The camera head of a drone tilts between two side arms. This part joins the arms behind the head to the roll motor. Distances a run rearward along the roll axis from the tilt axis; w is sideways.

- Roll motor: its turning face, 20.4 mm across, lies at a = 40.5 and faces forward, with three M1.6 threads on a 12 mm circle. Its fixed case begins at a = 45.1. A lug on the case, 11 mm wide, reaches forward to a = 42.6, with its underside 12.3 mm above the roll axis. This part rolls 45° either way, and must meet the lug just past that.
- Side arms: 9 mm high. Each laps on from outside at w = 27, ends at a = 29, and has M1.6 screws at a = 21.5 and 25.7.
- The head sweeps a radius of 36.3 mm at its middle, but less than 31 mm beyond w = 16, and is 41.2 mm wide. A 0.6 mm lid must fit between it and this part.
- Two leads, up to 1.5 mm thick, come through the motor's 4 mm shaft and part to both arms.
- Load: 28 N at the tilt axis in a hard landing.
- Drizzle; 1,000 a year.

Motor seat and arm seats must stay square to each other, or the picture leans. One milled piece of 6061-T6 holds them together, and 1,000 a year does not call for a casting die.

The middle is a drum, 23.4 mm across, from a = 37.4 to 44.7. That leaves 0.4 mm to the motor's case, and 0.5 mm between the lid and the sweeping head. A 1.3 mm floor divides it: the motor sits in a cup behind, and screw heads and leads have a 1.8 mm deep room in front. A slot on each side leads the wires out to the arms.

The fork widens round the head and ends in two tongues, 3 mm thick and 9 mm high, with the threads for the arms. A step at the root of each tongue locates the arm's end. At 46° of roll the fork meets the lug on the motor's case. Half the landing load, 14 N at 29 mm, bends a tongue with 406 N mm: 10 MPa on 40 mm³.

The part in build123d (millimetres):

```python
"""Yoke bridge. x runs along the roll axis from the pitch axis."""

import math
from collections import namedtuple
from build123d import *

Disc = namedtuple("Disc", "d u v", defaults=(0, 0))
PITCH = {1.6: 0.35, 2: 0.4, 2.5: 0.45}  # ISO metric coarse
TAP_DRILL = {1.6: 1.25, 2: 1.6, 2.5: 2.05}
CLEAR = {1.6: 1.8, 2: 2.2, 2.2: 2.4, 2.5: 2.7}  # ISO 273: medium for M1.6, fine for M2 and M2.5
DRUM_D, DRUM_BORE, LID_T, DRUM_ROOM, DRUM_FLOOR = 23.4, 21, 0.6, 1.8, 1.3
HUB_WAY = 5.6
GM_D = 20.4
GM_BELL_PCD = 12
ROLL_HUB_A = (37.4, 44.7)
YOKE_H, YOKE_W, YOKE_LAP, YOKE_KNEE_A, YOKE_SCREW_A = 9, (24, 30.6), (19, 27), 29.1, (21.5, 25.7)
ADD = Mode.ADD
CUT = Mode.SUBTRACT
PLAN, SIDE, END = Plane.XY, Plane.XZ, Plane.YZ  # levels are z, the distance to the left, and x


def sin(degrees):
    return math.sin(math.radians(degrees))


def cos(degrees):
    return math.cos(math.radians(degrees))


def tan(degrees):
    return math.tan(math.radians(degrees))


def polar(r, degrees, u=0, v=0):
    return u + r * cos(degrees), v + r * sin(degrees)


def pcd(d, count, first=0):
    return [polar(d / 2, first + 360 * k / count) for k in range(count)]


def discs(d, spots):
    return [Disc(d, u, v) for u, v, *_ in spots]


def rect(u0, u1, v0, v1, r=0):
    return [(u0, v0, r), (u1, v0, r), (u1, v1, r), (u0, v1, r)]


def flipped(corners):
    return [(u, -v, *r) for u, v, *r in reversed(corners)]


def both(half):
    """An outline from its half on one side of the first axis."""
    return half + flipped([c for c in half if c[1]])


def sketch(plane, level, outline, inset=0):
    """A face on the plane: a Disc, or corners (u, v, radius), drawn in by inset."""
    if isinstance(outline, Disc):
        return Face(Wire.make_circle(outline.d / 2 - inset, Plane(plane.from_local_coords((outline.u, outline.v, level)), plane.x_dir, plane.z_dir)))
    points = [Vector(c[0], c[1], level) for c in outline]
    sense = math.copysign(1, sum(a.cross(b).Z for a, b in zip(points, points[1:] + points[:1])))
    bends = []
    for k, corner in enumerate(outline):
        come, go = (points[k] - points[k - 1]).normalized(), (points[(k + 1) % len(points)] - points[k]).normalized()
        turn, slant = math.copysign(1, come.cross(go).Z), 1 + come.dot(go)
        inward = Vector(0, 0, 1).cross(come + go) / slant
        tip = points[k] + inward * (sense * inset)
        r = max(corner[2] - inset * turn * sense, 0.1) if len(corner) > 2 and corner[2] else 0
        run = r * abs(come.cross(go).Z) / slant
        bends.append([plane.from_local_coords(p) for p in (tip - come * run, tip + (inward - inward.normalized()) * (turn * r), tip + go * run)])
    edges = []
    for (a, middle, b), following in zip(bends, bends[1:] + bends[:1]):
        edges += [Edge.make_three_point_arc(a, middle, b)] if (b - a).length > 1e-5 else []
        edges += [Edge.make_line(b, following[0])] if (following[0] - b).length > 1e-5 else []
    return Face(Wire(edges))


def pad(plane, start, end, *outlines, draft=0, inset=0, mode=ADD):
    """Extrudes the outlines from one level to another; with draft they narrow on the way."""
    if not draft:
        return extrude([sketch(plane, start, o, inset) for o in outlines], amount=abs(end - start), dir=plane.z_dir * math.copysign(1, end - start), mode=mode)
    narrow = inset + abs(end - start) * tan(draft)
    return add([Solid.make_loft([sketch(plane, start, o, inset).outer_wire(), sketch(plane, end, o, narrow).outer_wire()], ruled=True) for o in outlines], mode=mode)


def pocket(plane, start, end, *outlines, draft=0, inset=0):
    return pad(plane, start, end, *outlines, draft=draft, inset=inset, mode=CUT)


def tapped(plane, start, end, size, *spots, through=False):
    """Threads from start to end; a blind hole is drilled two pitches further."""
    pocket(plane, start, end, *discs(size, spots))
    if not through:
        pocket(plane, end, end + math.copysign(2 * PITCH[size], end - start), *discs(TAP_DRILL[size], spots))


BELL_SCREWS = pcd(GM_BELL_PCD, 3, 90)


def drum(plane, back, rim, u=0):
    """Hollows a hub that takes a motor's bell: a room for screws and cable from back to the floor, a cup from the floor to rim."""
    way = math.copysign(1, rim - back)
    pocket(plane, back, back + way * DRUM_ROOM, Disc(DRUM_BORE, u))
    pocket(plane, back + way * (DRUM_ROOM + DRUM_FLOOR), rim, Disc(GM_D + 0.1, u))
    pocket(plane, back, rim, Disc(HUB_WAY, u), *discs(CLEAR[1.6], [(a + u, b) for a, b in BELL_SCREWS]))


YOKE_SCREWS = [(a, 0) for a in YOKE_SCREW_A]

(front, back), (inner, outer) = ROLL_HUB_A, YOKE_W
with BuildPart() as bridge:
    pad(PLAN, -YOKE_H / 2, YOKE_H / 2, both([(front, 0), (front, 16), (YOKE_KNEE_A + 0.4, inner, 3), (YOKE_LAP[0], inner), YOKE_LAP, (YOKE_KNEE_A, YOKE_LAP[1]), (YOKE_KNEE_A, outer + LID_T), (back, 15.6, 2)])[1:])
    pad(END, front, back, Disc(DRUM_D))
    drum(END, front, back)
    pocket(END, front, front + DRUM_ROOM, rect(-15.5, 15.5, -1.6, 1.6, 1.55))  # cable ways
    for s in (-1, 1):
        tapped(SIDE, s * YOKE_LAP[1], s * inner, 1.6, *YOKE_SCREWS, through=True)

result = bridge.part
```
